On a small racing quadcopter, the motor at each arm's end has a spinning outer ring that hard landings would dent. This part shields it and lies between motor and arm.

Datum: the motor's axis and the arm's top face; x points outward along the arm.

- Motor: stands flat on the part, on a foot 25.6 mm across. Its ring is 27.9 mm across and starts 4.7 mm above the motor's foot.
- Screws: four M3 × 10 from below, two 16 mm apart on a line at 45° to x, two 19 mm apart at 135°. They pass a 0.5 mm washer and the 4 mm arm, and need at least 3 mm of thread in the motor.
- Shaft end: a 6 mm clip hangs below the motor's foot.
- Three 1.6 mm leads leave toward −x, 2 mm above the foot.
- Room: 25 mm toward −x; propeller blades pass 20 mm above the arm.
- Knocks from a 0.5 kg aircraft on grass, 5 to 35 °C.
- 4,000 a year, from moulds without slides.

The part must take knocks without cracking, so it is nylon 6, moulded in one straight pull.

- **Floor:** 2 mm. The screws then keep 10 − 0.5 − 4 − 2 = 3.5 mm of thread in the motor. An 8 mm hole clears the shaft's clip, and four 3.2 mm holes take the screws.
- **Wall:** its inside radius is 14.4 mm at the floor, which leaves 0.5 mm round the spinning ring. It is 1.6 mm thick at the foot and 1.3 mm at the highest point, because both faces have 0.75° of draft.
- **Height:** knocks come mostly from outside, so the rim climbs from 7.3 mm at the arm side to 13 mm at the tip. That covers 6 mm of the ring and stays well below the blades.
- **Mouth:** the cup is open toward the arm, and the leads run straight out over the floor.
- **Corner:** a 0.8 mm radius joins floor and wall, where a knock bends the wall most.

The part in CadQuery (millimetres):

```python
"""Guard. A cup under and round the motor, highest at the arm's tip and open toward the arm."""

from math import acos, atan2, cos, degrees, hypot, radians, sin, tan
import cadquery as cq

M3_CLEAR = 3.2
SHAFT_RELIEF = 8
GUARD_R, GUARD_INSIDE_R, GUARD_FLOOR = 16, 14.4, 2
GUARD_TAIL, GUARD_MOUTH = 17.5, 21  # it is open toward the arm
GUARD_H = (7.3, 9, 13)  # at the mouth, beside the motor, at the tip
GUARD_DRAFT, GUARD_COVE = 0.75, 0.8
MOTOR_HOLES = ((16, 45), (19, 135))  # the 16 x 19 M3 pattern: spacing, angle


def polar(r, angle):
    return r * cos(radians(angle)), r * sin(radians(angle))


def belt(r, tail, mouth):
    """The outline of a belt round a circle at the origin and two sharp corners at (-tail, +-mouth)."""
    x, y = polar(r, degrees(atan2(mouth, -tail) - acos(r / hypot(tail, mouth))))
    return (
        cq.Workplane("XY")
        .moveTo(-tail, mouth)
        .lineTo(-tail, -mouth)
        .lineTo(x, -y)
        .threePointArc((r, 0), (x, y))
        .close()
    )


MOTOR_SCREWS = [polar(way * spacing / 2, angle) for spacing, angle in MOTOR_HOLES for way in (1, -1)]

wall = GUARD_R - GUARD_INSIDE_R
outside = belt(GUARD_R, GUARD_TAIL, GUARD_MOUTH / 2)
mouth = GUARD_MOUTH / 2 - wall - 1
inside = belt(GUARD_INSIDE_R, GUARD_TAIL + 2, mouth).val()
low, middle, high = GUARD_H

# the inside widens upward by the draft
inside_top = inside.offset2D(high * tan(radians(GUARD_DRAFT)), "intersection")[0]
cavity = cq.Solid.makeLoft(
    [
        inside.translate(cq.Vector(0, 0, GUARD_FLOOR)),
        inside_top.translate(cq.Vector(0, 0, GUARD_FLOOR + high)),
    ]
)

guard = outside.extrude(high + 1, taper=GUARD_DRAFT).cut(cq.Workplane(obj=cavity))
guard = guard.faces("|Z").faces(">Z[1]").edges("not <X").fillet(GUARD_COVE)

above = (
    cq.Workplane("XZ")
    .moveTo(-GUARD_TAIL, low)
    .threePointArc((0, middle), (GUARD_R, high))
    .lineTo(GUARD_R, 2 * high)
    .lineTo(-GUARD_TAIL, 2 * high)
    .close()
    .extrude(2 * GUARD_R, both=True)
)
shaft_hole = cq.Workplane("XY").circle(SHAFT_RELIEF / 2).extrude(high)
screw_holes = cq.Workplane("XY").pushPoints(MOTOR_SCREWS).circle(M3_CLEAR / 2).extrude(high)

result = guard.cut(above).cut(shaft_hole).cut(screw_holes)
```
